This is the right half of the robot's forearm tube. The left half meets it in the upright middle plane. Datum is the tube's centreline at the elbow end.

The tube spans 244 mm between two end flanges, 54 mm wide, whose openings are 46 wide and 62 high with corners cut by 7.5 mm. Motors reach in through both flanges. A circuit board on a carrier 104 × 40 mm must come out through the right side, centred 135 mm from the datum, with room for plugs at both ends. Its cover plate takes four M3 screws at ±69 mm along the tube and ±14 mm in height.

The elbow can put 156 N m of bending into the tube at peak. The load hangs 120 mm to one side and twists it with 14 N m. It works outdoors. Thirty a year.

Twist calls for a closed section, and the flange openings suggest an octagon. I make half of it from one 3 mm sheet of 5052-H32 with four 45 degree bends, open in the middle plane for two straight welds. The finished tube is 52 × 68 mm outside and 46 × 62 mm inside, in line with the flanges.

The window is 124 × 41 mm. That passes the 40 mm carrier with 0.5 mm on each side and leaves 10 mm at each end for plugs. Its edges come within about 1 mm of the bends, so it is milled after bending; cut earlier, they would distort.

At the window the tube still has about 350,000 mm⁴, so 156 N m gives 156,000 × 34 / 350,000 = 15 MPa. Twist puts 14,000 / (2 × 3,000) × 124 = 290 N on each pair of cover screws. The 3 mm wall also holds six turns of the M3 threads.

The model, in CadQuery:

```python
"""Forearm shell right.

The origin lies on the tube's centreline, in line with the elbow's axis: the tube's elbow end, the brief's datum, is at x = -110.
The wrist lies toward -x; y points to the right and z up.
"""

import cadquery as cq

ELBOW_FLANGE_X, WRIST_FLANGE_X, FLANGE_T = -102, -362, 8
TUBE_W, TUBE_H, TUBE_CHAMFER, TUBE_T = 52, 68, 10, 3
TUBE_X = (WRIST_FLANGE_X + FLANGE_T, ELBOW_FLANGE_X - FLANGE_T)
TUBE_L = TUBE_X[1] - TUBE_X[0]
FOREARM_BOARD_X = -245
FOREARM_WINDOW_L, FOREARM_WINDOW_H, FOREARM_WINDOW_R = 124, 41, 6.5
FOREARM_HATCH_SCREWS = [(x, z) for x in (-69, 69) for z in (-14, 14)]


def forearm_shell():
    tube = (
        cq.Workplane("YZ", origin=(TUBE_X[0], 0, 0))
        .rect(TUBE_W, TUBE_H)
        .extrude(TUBE_L)
        .edges("|X")
        .chamfer(TUBE_CHAMFER)
        .edges("|X")
        .fillet(2 * TUBE_T)
        .faces("<X or >X")
        .shell(-TUBE_T)
    )
    right_side = (
        cq.Workplane("XZ", origin=(sum(TUBE_X) / 2, 0, 0))
        .rect(2 * TUBE_L, 2 * TUBE_H)
        .extrude(-TUBE_W)
    )
    return tube.intersect(right_side)


window = (
    cq.Workplane("XZ", origin=(FOREARM_BOARD_X, TUBE_W / 4, 0))
    .rect(FOREARM_WINDOW_L, FOREARM_WINDOW_H)
    .extrude(-TUBE_W)
    .edges("|Y")
    .fillet(FOREARM_WINDOW_R)
)
hatch_screws = (
    cq.Workplane("XZ", origin=(FOREARM_BOARD_X, 0, 0))
    .pushPoints(FOREARM_HATCH_SCREWS)
    .circle(3 / 2)
    .extrude(-TUBE_W)
)

result = forearm_shell().cut(window).cut(hatch_screws)
```
